Eight round cells in a sleeve form a pack with a 52.4 mm square section and corners of 13.2 mm radius. This part keeps the pack's foot in place on a flat shelf inside a dry, 78 mm bore. Four M4 pillar studs pass through it at 32 mm radius, opposite the middles of the pack's flat sides, and wires rise at 31 mm radius, 18° from one of them. The pack weighs 0.52 kg and must lift straight out. The case may lie on its side or be snatched at 2 g. Eight a year.

The shelf carries the weight, so only a sideways push is left: 0.52 kg × 2 g is 10 N. A 3 mm sheet of ABS is enough. It also insulates, and its edge won't cut the sleeve as metal might. A 3 mm milling cutter gives the whole outline, holes included, in one setting. The sheet mustn't be laser-cut: ABS melts at the edge and gives off hydrogen cyanide.

The disc is 76 mm in diameter. Its opening follows the pack with 0.5 mm of clearance all round, so the pack lifts out freely but can't turn. The pack's flats face the pillars, which leaves 3 mm of sheet between the opening and the 4.5 mm stud holes, and nearly 6 mm outside the pack's corners. An 8 mm wide notch for the wires opens into the main cut-out, so the wires can be laid in from the side and needn't be threaded.

CAD program (build123d, mm):

```python
"""Battery cradle. The pack stands loose in it, and lifts out; the wires pass in a notch beside it."""

import math
from collections import namedtuple
from build123d import *

def sin(angle):
    return math.sin(math.radians(angle))


def cos(angle):
    return math.cos(math.radians(angle))


def polar(radius, angles):
    return [(radius * cos(a), radius * sin(a)) for a in angles]


Metric = namedtuple("Metric", "pitch clear flats hex_h head_d key nut washer")
M = {
    2: Metric(0.4, 2.4, 4, 1.4, 3.8, 1.5, None, None),
    3: Metric(0.5, 3.4, 5.5, 2, 5.5, 2.5, None, None),
    4: Metric(0.7, 4.5, 7, 2.8, 7, 3, None, None),
    5: Metric(0.8, 5.5, 8, 3.5, 8.5, 4, (4.4, 6.2), None),
    6: Metric(1, 6.6, 10, 4, 10, 5, (5.2, 7), (6.4, 12, 1.6)),
    8: Metric(1.25, 9, 13, 5.3, 13, 6, (6.8, 9.2), (8.4, 16, 1.6)),
    10: Metric(1.5, 11, 16, 6.4, 16, 8, None, (10.5, 20, 0.5)),  # wave washer, drawn flat
    16: Metric(2, 17.5, 24, 10, 24, 14, None, (17, 50, 3)),
}
CAP_SCREW_ANGLES = (45, 135, 225, 315)
SHRINK_SLEEVE = 0.2
DISC_D = 76
PILLARS = polar(32, CAP_SCREW_ANGLES)
DISC_T = 3
WIRE_HOLE = polar(31, [27])[0]
WIRE_HOLE_D = 8
C_CELL_D = 26
CRADLE_PLAY = 0.5


def four_cells(d):
    """The sleeve spans the hollows between the cells."""
    with BuildSketch() as plan:
        RectangleRounded(C_CELL_D + d, C_CELL_D + d, d / 2, rotation=45)
    return plan.sketch


with BuildPart() as piece:
    with BuildSketch():
        Circle(DISC_D / 2)
        add(four_cells(C_CELL_D + 2 * (SHRINK_SLEEVE + CRADLE_PLAY)), mode=Mode.SUBTRACT)
        with Locations(Pos(*WIRE_HOLE) * Rot(0, 0, 45) * Pos(-WIRE_HOLE_D / 2, 0)):
            SlotCenterToCenter(WIRE_HOLE_D, WIRE_HOLE_D, mode=Mode.SUBTRACT)
        with Locations(PILLARS):
            Circle(M[4].clear / 2, mode=Mode.SUBTRACT)
    extrude(amount=DISC_T)

result = piece.part
```
